This rail forms one long side of a diesel generator set's skid; the opposite rail runs from the skid's rear end to 1300 mm, and both must end level. It lies on two bearers, 50 mm wide, with tops 115 mm above the floor and centres 272 and 1031 mm from the rear end, and it supports two cross members at a height of 165 mm, each 100 mm wide, centred at 250 and 1082 mm and ending 250 mm from the skid's middle line. Each cross member brings 580 N, or 2.3 kN in a 4 g jolt, also when truck forks, 600 mm over both and centred at 655 mm, lift the set under this rail; an M6 earth stud stands at 340 mm, 203 mm from the middle line, and 400 rails a year go into dusty, roofed places.

The levels leave 50 mm between bearers and cross members, so I take a rolled 100 × 50 × 8 mm angle in S235, sawn to 1300 mm, with its short leg down. The only other cut is one drilled hole of 6.6 mm for the earth stud, in the middle of the wide leg.

The wide leg lies on top and gives each cross member a seat 97 mm long for its welds. The short leg stands on the bearers at the inner edge and gives the bending depth.

Lifting by forks is the worst case. The front cross member then hangs 127 mm outside the forks, and the angle's section modulus is about 5200 mm³: 2300 × 127 / 5200 = 56 MPa. S235 yields at 235 MPa, so one leg is enough and a channel's second leg would only add weight. The rail is painted against rust.

The part in build123d (millimetres):

```python
"""Far rail. x = 0 is at the skid's rear end, y = 0 at the rail's inner edge, 153 from the skid's middle line, and z = 0 on its top, 165 above the floor."""

from build123d import *

CUT = Mode.SUBTRACT
FORE = (1, 0, 0)
FAR = (0, 1, 0)
UP = (0, 0, 1)
WAY = {"x": FORE, "y": FAR, "z": UP}
CLEAR = {3: 3.4, 4: 4.5, 5: 5.5, 6: 6.6, 8: 9, 10: 11, 12: 13.5}
RAIL_L = 1300
RAIL_W = 100
RAIL_H = 50
ANGLE_T = 8
SKID_EARTH = (340, 50)


def outline(*corners):
    """A polygon; a corner's third number is its radius, or its chamfer if negative."""
    with BuildSketch() as s:
        Polygon(*[c[:2] for c in corners], align=None)
        for u, v, size in [c for c in corners if len(c) > 2]:
            (fillet if size > 0 else chamfer)(s.vertices().sort_by_distance((u, v, 0))[0], abs(size))
    return s.sketch


def circles(d, places=((0, 0),), bore=0):
    with BuildSketch() as s:
        with Locations(*places):
            Circle(d / 2)
            if bore:
                Circle(bore / 2, mode=CUT)
    return s.sketch


def pad(sketch, axis, span, mode=Mode.ADD, draft=0):
    start = {"x": Plane.YZ.offset(span[0]), "y": Plane.XZ.offset(-span[0]), "z": Plane.XY.offset(span[0])}[axis]
    extrude(start * sketch, amount=span[1] - span[0], dir=WAY[axis], taper=draft, mode=mode)


def drill(d, axis, span, places=((0, 0),)):
    pad(circles(d, places), axis, span, CUT)


# Without the rolled section's root radius
with BuildPart() as p:
    pad(outline((0, 0), (RAIL_W, 0), (RAIL_W, -ANGLE_T), (ANGLE_T, -ANGLE_T), (ANGLE_T, -RAIL_H), (0, -RAIL_H)), "x", (0, RAIL_L))
    drill(CLEAR[6], "z", (-ANGLE_T, 0), [SKID_EARTH])

result = p.part
```
